The upper compartment of a delivery robot is closed by a door that slides 285 mm down, outside the lower door. Datum: the robot's middle on the floor; the doors face −y.

- Skin line: y −241 in the middle, crowned to about 1,800 mm radius, and round both corners to the side shells at y −172.4. Flush with the shells.
- Shut, it spans z 557 to the cap's seam: z 930 in front, falling to 894 at the sides.
- Lower door: its face is 15 mm behind this skin line.
- Two steel carriers, with their front faces at y −228.5, take M3 screws from inside at x ±124, z 621, 693 and 765. They cover x 114 outward.
- Four tongues of the cap stand ready to support the shut door's top edge, 12.4 mm behind its skin.
- A hand pushes in the middle, z 765, with 200 N.
- The door is part of the robot's white face. 4,000 a year.

A large, visible, curved shell that a motor must lift should be light and coloured right through: injection-moulded ABS, with a 3 mm wall.

A plain wall would give way under a hand and rub on the lower door. Of the 15 mm in between, the wall takes 3 and ribs take 9, which leaves 3 mm free. Cross ribs stand mostly 36 mm apart. Over one such strip, the rib raises the section's stiffness from 81 to about 640 mm⁴, eightfold. Three uprights share a push among the cross ribs. The top rib lies 4 mm below the edge, where the cap's tongues can back it up. Strength at 200 N is still to be tested.

Under the carriers the ribs are lower and end at y −228.5, so that the steel lies flat on them. There, six bosses reach to the same plane and take heat-set M3 inserts, which outlast threads in plastic. The leaf wraps both corners, which stiffens its edges, and ends 1.5 mm from the side shells so that it slides free.

CAD program (FreeCAD, mm):

```python
"""Upper door."""

import math
import FreeCAD as App
import Part
from FreeCAD import Vector

WIDTH, LENGTH, HEIGHT = 420, 490, 975
SIDE_R, END_R, CORNER_R = 4000, 1800, 74
WALL, SEAM = 3, 0.6  # all mouldings; gap between two of them
RIB_DRAFT = 0.6
INSERT_D, INSERT_L = 4, 4  # heat-set M3 inserts
TOWER_INSET, SPLIT_Y = 4, 173
CAP_SEAM_Z, DOOR_TOP, DOOR_SHOULDER, DOOR_SHOULDER_R = 894, 930, 32, 30
UPPER_DOOR_Z0 = 557
DOOR_GAP = 1.5
DOOR_RIB_H, DOOR_RIB_T, DOOR_RIB_L, DOOR_RIB_PITCH, DOOR_RIB_X, DOOR_RIB_EDGE = 9, 1.5, 270, 36, (-70, 0, 70), 4
DOOR_EDGE_Y = SEAM - SPLIT_Y - DOOR_GAP
CARRIAGE_Z = 693
CARRIER_SCREW_X = 124
CARRIER_SCREW_Z = (-72, 0, 72)
CARRIER_Y = -228.5  # face that the door is screwed to
X, Y, Z = Vector(1, 0, 0), Vector(0, 1, 0), Vector(0, 0, 1)
SIDES = (1, -1)


def tan(degrees):
    return math.tan(math.radians(degrees))


def rib(x, z, width, height):
    """A drafted rib whose free edge is centred on x and z, and which grows outwards into the wall."""
    tip, depth = CARRIER_Y + WALL, 2 * DOOR_RIB_H
    wires = []
    for y, grow in ((tip, 0), (tip - depth, depth * tan(RIB_DRAFT))):
        a, b = width / 2 + grow, height / 2 + grow
        wires.append(Part.makePolygon([
            Vector(x - a, y, z - b),
            Vector(x + a, y, z - b),
            Vector(x + a, y, z + b),
            Vector(x - a, y, z + b),
            Vector(x - a, y, z - b),
        ]))
    return Part.makeLoft(wires, True, True)


SIDE_CENTRE, END_CENTRE = Vector(WIDTH / 2 - SIDE_R, 0, 0), Vector(0, LENGTH / 2 - END_R, 0)


def corner_centre():
    """Centre of the corner arc that is tangent to the crowns of side and end."""
    a, b, between = SIDE_R - CORNER_R, END_R - CORNER_R, END_CENTRE - SIDE_CENTRE
    along = (a * a - b * b + between.Length**2) / (2 * between.Length)
    between.normalize()
    return SIDE_CENTRE + between * along + Z.cross(between) * math.sqrt(a * a - along * along)


CORNER = corner_centre()


def plan(inset):
    r = CORNER_R - inset
    side, end, tip = [
        CORNER + way.normalize() * r for way in (CORNER - SIDE_CENTRE, CORNER - END_CENTRE, X + Y)
    ]
    arcs = []
    for s in SIDES:
        arcs.append(Part.Arc(
            Vector(s * side.x, -s * side.y, 0), Vector(s * (WIDTH / 2 - inset), 0, 0), Vector(s * side.x, s * side.y, 0)))
        arcs.append(Part.Arc(*[Vector(s * point.x, s * point.y, 0) for point in (side, tip, end)]))
        arcs.append(Part.Arc(
            Vector(s * end.x, s * end.y, 0), Vector(0, s * (LENGTH / 2 - inset), 0), Vector(-s * end.x, s * end.y, 0)))
        arcs.append(Part.Arc(*[Vector(-s * point.x, s * point.y, 0) for point in (end, tip, side)]))
    return Part.Face(Part.Wire([arc.toShape() for arc in arcs]))


def tower_form(depth):
    return plan(TOWER_INSET + depth).extrude(Vector(0, 0, HEIGHT + 50))


def door_side():
    """All that lies within the door's edges as seen from the side, below the cap's seam."""
    rise = DOOR_TOP - CAP_SEAM_Z
    angle = math.atan2(rise, DOOR_SHOULDER)
    reach = DOOR_SHOULDER_R * math.tan(angle / 2)
    y = -SPLIT_Y - DOOR_SHOULDER
    edge_z = CAP_SEAM_Z - (SPLIT_Y + DOOR_EDGE_Y) * rise / DOOR_SHOULDER

    arc_start = Vector(-WIDTH, y + reach * math.cos(angle), DOOR_TOP - reach * math.sin(angle))
    arc_mid = Vector(
        -WIDTH,
        y - reach + DOOR_SHOULDER_R * math.sin(angle / 2),
        DOOR_TOP - DOOR_SHOULDER_R + DOOR_SHOULDER_R * math.cos(angle / 2),
    )
    arc_end = Vector(-WIDTH, y - reach, DOOR_TOP)
    shoulder = Part.Arc(arc_start, arc_mid, arc_end).toShape()
    rest = Part.makePolygon([
        arc_end,
        Vector(-WIDTH, -LENGTH, DOOR_TOP),
        Vector(-WIDTH, -LENGTH, UPPER_DOOR_Z0),
        Vector(-WIDTH, DOOR_EDGE_Y, UPPER_DOOR_Z0),
        Vector(-WIDTH, DOOR_EDGE_Y, edge_z),
        arc_start,
    ])
    profile = Part.Wire([shoulder] + rest.Edges)
    return Part.Face(profile).extrude(Vector(2 * WIDTH, 0, 0))


def door_screws():
    return [Vector(s * CARRIER_SCREW_X, CARRIER_Y, CARRIAGE_Z + z) for s in SIDES for z in CARRIER_SCREW_Z]


def door_leaf():
    """A door that wraps both corners, with a grid of ribs and six bosses for heat-set inserts inside."""
    top = DOOR_TOP - DOOR_RIB_EDGE
    first = UPPER_DOOR_Z0 + (CARRIAGE_Z - UPPER_DOOR_Z0) % DOOR_RIB_PITCH
    rows = [*range(first, top - DOOR_RIB_H, DOOR_RIB_PITCH), top]

    grid = [rib(x, (first + top) / 2, DOOR_RIB_T, top - first) for x in DOOR_RIB_X]
    grid += [rib(0, z, DOOR_RIB_L, DOOR_RIB_T) for z in rows]
    inside = grid[0].multiFuse(grid[1:]).removeSplitter()
    inside = inside.cut(tower_form(WALL + DOOR_RIB_H))
    for s in SIDES:  # the carriers lie on the ribs' ends
        x = CARRIER_SCREW_X - 20
        corner = Vector(x if s > 0 else -x - WIDTH, CARRIER_Y, 0)
        inside = inside.cut(Part.makeBox(WIDTH, -CARRIER_Y, HEIGHT, corner))

    bosses = [Part.makeCone(4, 4 + 9 * tan(1), 9, point, -Y) for point in door_screws()]
    inside = inside.multiFuse(bosses).removeSplitter()
    inside = inside.common(tower_form(WALL - 1))

    shell = tower_form(0).cut(tower_form(WALL)).common(door_side())
    leaf = shell.fuse(inside.common(door_side())).removeSplitter()
    inserts = [Part.makeCylinder(INSERT_D / 2, INSERT_L + 1.2, point, -Y) for point in door_screws()]
    return leaf.cut(Part.makeCompound(inserts)).removeSplitter()


result = door_leaf()
Part.show(result)
```
